Between a worm's bearing block and its gearhead we need a housing that holds the two in line round a shaft coupling. Distances are from the block's face.

- Two ball bearings, 26 mm across, stand 2 mm out of the block. Their outer rings must be clamped. A lock nut, 18.5 mm over its corners, follows up to 7 mm.
- The coupling, 25 mm across, lies from 12 to 42 mm. Its clamp screws, at 17 and 37 mm, are tightened from the side after assembly.
- The gearhead's face lies at 53.5 mm, with a pilot of 25.96 × 2 mm.
- Block and gearhead each have four M4 threads on 34 mm, at 45° to the vertical. Neither can be screwed from its far side.

Gearhead, motor and wiring box hang on this part. A person may lean with 250 N on their end, 264 mm from the block. It should be light. It is taken off before bakes. Build rate: 60 a year.

All screws must be reached from the side, so the housing is a tube with windows. Two slots, 20 mm wide and milled right through, cross at 45° to the vertical. They make four windows, each over one M4 screw at either end, and they also reach the coupling's clamps.

The tube is 42 mm across, which covers the screw heads. It is bored 26 mm, so the coupling slides in with 0.5 mm round it. Between the posts, where the slots cut the bore away, it turns with 1.6 mm. A 6 mm floor at the block has a 22 mm hole for the lock nut. The recess under it centres on the bearings and is faced to suit, so that it nips their outer rings.

Four posts remain between the windows. Leaning bends them with 250 × 0.258 = 64.5 N m. The top and bottom posts, 37 mm apart and 43 mm² each, carry 64.5 / 0.037 = 1.74 kN, or 41 MPa plus some local bending. 6061 bears that and is light.

Both pilots are turned in one chucking, which keeps the shafts in line.

Through open windows a finger can reach the coupling, whose screw pockets turn past the posts with up to 5.7 N m, or 5.7 / 0.0125 = 456 N at its rim. So the housing gets a cover before the drive runs: a sleeve of 0.5 mm aluminium sheet, 50 mm long, wrapped round the tube once all screws are tight and held by two hose clips for 32 to 50 mm, one near each end. A sheet 145 mm long laps by 11 mm. The sleeve reaches 4 mm past the windows at both ends, and even if it is pressed flat across one, it clears the coupling by 18.5 - 12.5 = 6 mm. Sleeve and clips are separate pieces, to be supplied with each housing; the program below draws the housing alone.

The part in build123d (millimetres):

```python
"""Coupling housing. Two crossing slots make four windows, each over a screw at either end."""

import functools
from collections import namedtuple
from build123d import *

Screw = namedtuple("Screw", "d length tapped", defaults=[None])  # thread diameter, length, depth of the thread in a blind hole
HOUSING_SCREW = Screw(4, 12, 7.2)
CLEAR = {2: 2.4, 2.5: 2.9, 3: 3.4, 4: 4.5, 8: 8.4}
EDGE = 0.5  # chamfer of edges and lead-ins
PAIR_D = 26
PAIR_PROUD = 2
HOUSING_D, HOUSING_L, HOUSING_WALL = 42, 53.5, 6
HOUSING_NUT_BORE = 22
WINDOW_W, WINDOW_L, WINDOW_R, WINDOW_ANGLES = 20, HOUSING_L - 2 * HOUSING_WALL, 6.5, (45, 135)
GEARHEAD_PILOT_D = 26
GEARHEAD_CIRCLE, GEARHEAD_SCREWS, GEARHEAD_SCREW_ANGLE = 34, 4, WINDOW_ANGLES[0]  # at both ends
UP = (Align.CENTER, Align.CENTER, Align.MIN)
FLIP = Location((0, 0, 0), (180, 0, 0))


def radial(radius, angle, z):
    """A place on a round wall: z points outward, y up."""
    return Location((0, 0, z), (0, 0, angle)) * Plane.YZ.offset(radius).location


def half_section(*points):
    """The sketch of a turned piece through points (radius, z)."""
    with BuildSketch(Plane.XZ) as section:
        with BuildLine():
            Polyline(*points, close=True)
        make_face()
    return section.sketch


@functools.cache
def bored(d, depth):
    """A seat with its lead-in, down from z = 0."""
    with BuildPart() as seat:
        revolve(half_section((0, 0), (d / 2 + EDGE, 0), (d / 2, -EDGE), (d / 2, -depth), (0, -depth)), Axis.Z)
    return seat.part


windows = WINDOW_ANGLES

with BuildPart() as housing:
    Cylinder(HOUSING_D / 2, HOUSING_L, align=UP)
    chamfer(housing.edges().filter_by(GeomType.CIRCLE), EDGE)
    with Locations((0, 0, HOUSING_L)):
        add(bored(GEARHEAD_PILOT_D, HOUSING_L - HOUSING_WALL), mode=Mode.SUBTRACT)
    with Locations(FLIP):  # this end is faced to suit, so that it nips the pair's outer rings by 0.02 as it seats on the block
        add(bored(PAIR_D, PAIR_PROUD), mode=Mode.SUBTRACT)
    Hole(HOUSING_NUT_BORE / 2)
    for angle in windows:  # a sheet sleeve, a separate piece, must cover them before the drive runs
        with BuildSketch(radial(0, angle, HOUSING_L / 2)):
            RectangleRounded(WINDOW_W, WINDOW_L, WINDOW_R)
        extrude(amount=HOUSING_D, both=True, mode=Mode.SUBTRACT)
    with PolarLocations(GEARHEAD_CIRCLE / 2, GEARHEAD_SCREWS, GEARHEAD_SCREW_ANGLE):
        Hole(CLEAR[HOUSING_SCREW.d] / 2)

result = housing.part
```
